Each of the six pins of an ultra-high-vacuum gauge must pass through an earthed steel header without touching it, which takes 9,000 insulating bodies a year. Measured from the header's seat, where the body stands round a 5 mm hole, a Kovar sleeve with a 6.45 mm bore and a 0.2 mm wall rises to 3.4 mm, its foot fixed to the steel; a Kovar cap of the same bore covers the body from 13.6 mm to its end at 19.3 mm, and a 1.5 mm pin runs along the axis and on into a plug on the air side. The assembly sees up to 500 V, 1 bar from the air side and repeated bakes at 450 °C, in which the steel outgrows the body, and may leak no more than 1e-9 mbar l/s.

Sealing glass has a strain point near 440 °C, too low for these bakes, so the body is alumina, pressed and fired. It is ground to 6.35 mm, which leaves 0.05 mm a side for metallising and braze, and metallised where sleeve and cap sit, the cap's end included.

The foot matters most. Between 20 and 450 °C the steel outgrows alumina across the sleeve by (17.5 − 7)e-6 × 430 × 6.65 = 0.030 mm. I neck the foot to 5.9 mm and taper it back to full size at 2.2 mm. Above its 0.2 mm foot, the sleeve then has 2 mm, ten thicknesses, free to flex, and 1.2 mm of overlap remains for the braze.

Between sleeve and cap, 10.2 mm of ceramic stays bare, so 500 V gives 49 V/mm along the surface. The 1.8 mm bore leaves the pin 0.15 mm a side and steadies it when the plug goes on. It opens to the air side, so it traps no gas against the vacuum. The cap's end has a 0.4 mm chamfer.

The part in build123d (millimetres):

```python
"""Insulator."""

from build123d import *

INSULATOR_D, INSULATOR_L = 6.35, 19.3
INSULATOR_BORE, INSULATOR_CHAMFER = 1.8, 0.4  # the bore steadies the pin against the plug
NECK_D, NECK_L, NECK_TAPER = 5.9, 2.2, 0.6  # leaves ten thicknesses of sleeve free to flex between steel and ceramic
NECK = [(NECK_D / 2, 0), (NECK_D / 2, NECK_L - NECK_TAPER), (INSULATOR_D / 2, NECK_L)]
UP = (Align.CENTER, Align.CENTER, Align.MIN)

with BuildPart() as insulator:
    Cylinder(INSULATOR_D / 2, INSULATOR_L, align=UP)
    chamfer(insulator.edges().filter_by(GeomType.CIRCLE), INSULATOR_CHAMFER)
    with BuildSketch(Plane.XZ):
        Polygon(*NECK, (INSULATOR_D / 2, 0), align=None)
    revolve(axis=Axis.Z, mode=Mode.SUBTRACT)
    Hole(INSULATOR_BORE / 2)

result = insulator.part
```
